This part carries the outer side plate of a robot's flipper on its pivot shaft, and leads a cable out of the hollow pivot. Eight a year.

Depths run inward from the plate's inside face; x points from the pivot to the flipper's tip.
- Plate: eight M5 screws on an 80 mm circle.
- Shaft: 30 mm, ending at depth 24. The flipper turns on it when its clutch slips.
- Wheel bearing: its inner ring, 30 mm bore and about 33.8 mm outside, must be held at depth 35.5.
- Cable tube: 16 mm outside, ending at depth 17, fixed to this part.
- Cable: 5 mm, from the tube's mouth to 27.7 mm beside the x axis, where it passes the motor mount.
- Motor mount: face at x = 78. With the plate off, belt springs push it towards the pivot with 300 N, and this part must stop it.
- The drive wheel turns from depth 11.5 on. Its rim is hollow, 129 mm inside, and leaves that room free down to depth 35.5.
- Load on the shaft: 480 N.

Plate, shaft, tube and mount all meet here, so one piece is milled from a 6061 block, with the seats of shaft and tube bored in line. The shaft's bore is 12.5 mm deep and ends 1 mm beyond the shaft. Over 9.5 mm of full contact, 480 N make 1.7 MPa. The tube is bonded into a seat 6 mm deep.

The boss ends in a 33 mm collar, so it touches only the bearing's inner ring. The flange is 8 mm thick and stays 3.5 mm clear of the wheel. Its tail ends 0.1 mm short of the motor mount and stops it when the plate is off.

The cable bends in a well 26 mm wide and leaves by a channel 6 x 6 mm. Both are open to the outside, so the cable can be laid in, and the plate closes them. Lightening holes take the metal between the screws, except where the channel runs.

CAD program (CadQuery, mm):

```python
"""Outer hub. The plate's inside face lies at z = 141, and depths run from there towards -z; the pivot's axis is z."""

import math
import cadquery as cq

TRACK_W = 145
FIT = 0.05  # play of the tube in its seat, added to the bore
LEAD_IN = 0.5


def polar(r, angle):
    return r * math.cos(math.radians(angle)), r * math.sin(math.radians(angle))


def ring(diameter, count, start=0):
    return [polar(diameter / 2, start + k * 360 / count) for k in range(count)]


INNER_Z, MID = 4, TRACK_W / 2
OUTER_Z = TRACK_W - INNER_Z  # the plate's inside face
HUB_D, HUB_T, HUB_SCREWS = 92, 8, ring(80, 8)
SHAFT_D = 30
COLLAR_D = 33
LINER_D = 16
LINER_Z = (-84, 124)
LINER_SEAT = 6
HUB_HALF = 33
MOUNT_X = 78
MOUNT_H = 48
WAIST_Y = 12
TRACK_CABLE_D = 5
CHANNEL_W = 6
CHANNEL_ANGLE = 22.5
CHANNEL_WELL = 26
P_CLIP_T = 1.2
CABLE_Y = MOUNT_H / 2 + P_CLIP_T + TRACK_CABLE_D / 2


def pear(r, corners, z):
    """A circle drawn out to corners, which are listed anticlockwise."""
    touch = [polar(r, math.degrees(math.atan2(y, x) + turn * math.acos(r / math.hypot(x, y)))) for (x, y), turn in ((corners[0], -1), (corners[-1], 1))]
    shape = cq.Workplane("XY", origin=(0, 0, z)).moveTo(*touch[0])
    for corner in corners:
        shape = shape.lineTo(*corner)
    return shape.lineTo(*touch[1]).threePointArc((-r, 0), touch[0]).close()


OUTER_HUB_Z, OUTER_BOSS, OUTER_COLLAR_H, STAY_X = MID + HUB_HALF, 37, 3, MOUNT_X - 0.1
CHANNEL = [(0, 0), (CABLE_Y / math.tan(math.radians(CHANNEL_ANGLE)), CABLE_Y), (MOUNT_X + CHANNEL_W, CABLE_Y)]
HUB_LIGHTENING, STAY_LIGHTENING = (ring(62, 8, CHANNEL_ANGLE)[1:], 18), ((60, 4), 22)


def drum(d, low, high):
    """A round step along z."""
    return cq.Workplane("XY", origin=(0, 0, low)).circle(d / 2).extrude(high - low)


web = LINER_Z[1] - LINER_SEAT
shaft_r, liner_r, well_r = SHAFT_D / 2, (LINER_D + FIT) / 2, CHANNEL_WELL / 2

# shaft seat, liner seat and well, with their lead-ins
bore = (
    cq.Workplane("XZ")
    .polyline([
        (0, OUTER_HUB_Z),
        (shaft_r + LEAD_IN, OUTER_HUB_Z),
        (shaft_r, OUTER_HUB_Z + LEAD_IN),
        (shaft_r, web),
        (liner_r + LEAD_IN, web),
        (liner_r, web + LEAD_IN),
        (liner_r, LINER_Z[1]),
        (well_r, LINER_Z[1]),  # the cable bends here
        (well_r, OUTER_Z),
        (0, OUTER_Z),
    ])
    .close()
    .revolve(360, (0, 0), (0, 1))
)

hub = (
    pear(HUB_D / 2, [(STAY_X, -WAIST_Y), (STAY_X, CABLE_Y + CHANNEL_W)], OUTER_Z)
    .extrude(-HUB_T)
    .union(drum(OUTER_BOSS, OUTER_HUB_Z + OUTER_COLLAR_H, OUTER_Z))
    .union(drum(COLLAR_D, OUTER_HUB_Z, OUTER_Z))
    .cut(bore)
)

for (ax, ay), (bx, by) in zip(CHANNEL, CHANNEL[1:]):
    length, angle = math.hypot(bx - ax, by - ay), math.degrees(math.atan2(by - ay, bx - ax))
    hub = hub.cut(
        cq.Workplane("XY", origin=(0, 0, OUTER_Z))
        .center((ax + bx) / 2, (ay + by) / 2)
        .slot2D(length + CHANNEL_W, CHANNEL_W, angle)
        .extrude(-CHANNEL_W)
    )

for spots, d in ((HUB_SCREWS, 5), HUB_LIGHTENING, ([STAY_LIGHTENING[0]], STAY_LIGHTENING[1])):
    hub = hub.cut(
        cq.Workplane("XY", origin=(0, 0, OUTER_Z))
        .pushPoints(spots)
        .circle(d / 2)
        .extrude(-HUB_T)
    )

result = hub
```
